When the balance isn't calibrating, its 500 g test weight is parked in the notches of a lifting fork. Something has to hold it down there, or it rattles when the balance is carried.

Datum: the tops of two posts, 16 mm apart from left to right, each about 6 mm across with an M3 thread.

- **Weight:** a 25 mm round lying left to right, its axis 38 mm ahead of the posts. Parked, its top is 6 mm above the datum.
- **Force:** 1.5 to 2 N on the parked weight. Much more would overload the motor that lifts it.
- **Release:** to calibrate, the weight sinks 2.2 mm onto a weighing seat. Nothing may touch it there.
- **Room:** a rib of the housing hangs over the weight, 7.4 mm above the datum. The fork's cheeks are 32 mm to either side.

Dry air, 10 to 30 °C. 4,000 a year, assembled by hand.

A flat spring can press on the parked weight and let go of it without any other moving part. I cut it from 0.4 mm hard stainless 301 strip, 24 mm wide, which leaves 2.3 mm beside each 3.4 mm screw hole.

From the posts' edge to the weight it is 35 mm long. A straight strip would have a rate of 3 x 190,000 x 0.128 / 35³ = 1.7 N/mm. The crank adds 1.8 mm of strip, about 28.5 mm from the weight, and makes the leaf softer by 1 + 3 x 1.8 x 28.5² / 35³ = 1.10, so its rate is 1.54 N/mm. It is formed so that, free, it lies 1.1 mm lower over the weight than when fitted, and so it presses with 1.7 N. As the weight sinks, the leaf follows for 1.1 mm and stops. The weight goes on down and ends 1.1 mm clear.

The program draws the leaf free, as it is formed, with a crank of 4.9 mm. With a crank of 6 mm, the full height from the posts to the top of the weight, it would only touch the weight and not press at all.

The crank rises at 45 degrees. Its inside radii are 2 mm, five thicknesses, because hard strip cracks in a sharp bend.

In a knock the leaf meets the rib after 1 mm. It is then bent by 2.1 mm, which takes 3.2 N: 3.2 x 35 / 0.64 = 175 MPa, far below the yield of hard strip.

CAD program (build123d, mm):

```python
"""Leaf retainer. Cranked up over the weight, on which it presses.

Drawn free, as it is formed: fitted, it is bent up by 1.1 mm over the weight.
z = 0 is the tops of the posts, which stand at y = 70; the weight's axis is at y = 32.
"""

from build123d import *

CELL_SEAT = 17
WEIGHT_Z = 52.5
WEIGHT_D = 25
BRACKET_T = 2
POSTS = [(-8, 70), (8, 70)]
POST_H = 40
LEAF_W = 24
LEAF_T = 0.4
LEAF_Z = CELL_SEAT + BRACKET_T + POST_H
LEAF_ROOT, LEAF_CRANK, LEAF_TIP, LEAF_RISE, LEAF_R = 75, 63, 27, WEIGHT_Z + WEIGHT_D / 2 - LEAF_Z, 2
LEAF_PRESS = 1.1  # how far the parked weight bends the leaf up

rise = LEAF_RISE - LEAF_PRESS  # the crank as formed
low, high = LEAF_T / 2, rise + LEAF_T / 2
with BuildPart() as leaf:
    with BuildSketch(Plane.YZ):
        with BuildLine():
            FilletPolyline((LEAF_ROOT, low), (LEAF_CRANK, low), (LEAF_CRANK - rise, high), (LEAF_TIP, high), radius=LEAF_R + LEAF_T / 2)
        trace(line_width=LEAF_T)
    extrude(amount=LEAF_W / 2, both=True)
    with Locations(*POSTS):
        Hole(1.7)

result = leaf.part
```
